Outlet valve of a small vacuum pump. It lets gas and oil out just above atmospheric pressure and shuts against vacuum.

- Datum: centre of the outlet, a Ø7 hole in a flat ground seat.
- Two M3 screws hold the valve, 19.5 mm from the datum and 9 mm apart.
- The seat lies in a trough. One wall is 7 mm beyond the outlet, the other 27 mm away on the screws' side; the trough is 31 mm long the other way.
- A rigid stop lies over the valve. It is flat from the screws to 14 mm short of the outlet, then curves up at 71.5 mm radius through 10° and runs on straight.
- 115 openings a second, for hours on end, in warm oil.
- Shut, it holds 1 bar over the hole.
- Yearly need: 20,000.

Nearly ten million openings pass in a day, so the reed must bend well below its fatigue limit. Hard spring steel strip 0.2 mm thick, rolled on to the stop's curve, sees 206,000 × 0.1 / 71.6 = 290 MPa. Shut over the 7 mm hole, 1 bar stresses it by about 40 MPa.

It also has to open easily. The free tongue is 10 mm wide, and lifting it 0.1 mm at the outlet takes about 0.15 N, or 4% of an atmosphere on the hole.

The tongue overlaps the hole by 1.5 mm and ends in a nearly full round, 2 mm short of the trough's wall. The root widens to 18 mm to take two 3.4 mm screw holes, which also stop it turning off the hole. A 1 mm radius eases the step between root and tongue, and the stop clamps that step flat. The reed is blanked, then tumbled until its edges are round and free of burrs, since cracks would start there.

The model, in CadQuery:

```python
"""Reed. The origin lies on the seat, 10 mm from the outlet's centre toward the screws; Z points away from the seat."""

import cadquery as cq

CLEAR = {3: 3.4, 4: 4.5, 5: 5.5}
OUTLET_Y = 10
REED_T = 0.2
REED_SCREWS = [(4.5, -9.5), (-4.5, -9.5)]
REED_CORNERS = [(9, -13.5, 2), (9, -5.5, 2), (5, -5.5, 1), (5, OUTLET_Y + 5, 4.9)]  # x, y, radius
REED_CORNERS += [(-x, y, r) for x, y, r in reversed(REED_CORNERS)]

reed = cq.Workplane("XY").polyline([corner[:2] for corner in REED_CORNERS]).close().extrude(REED_T)
for x, y, radius in REED_CORNERS:
    reed = reed.edges(cq.selectors.NearestToPointSelector((x, y, REED_T / 2))).fillet(radius)

result = (
    reed.faces(">Z")
    .workplane(origin=(0, 0, 0))
    .pushPoints(REED_SCREWS)
    .hole(CLEAR[3])
)
```
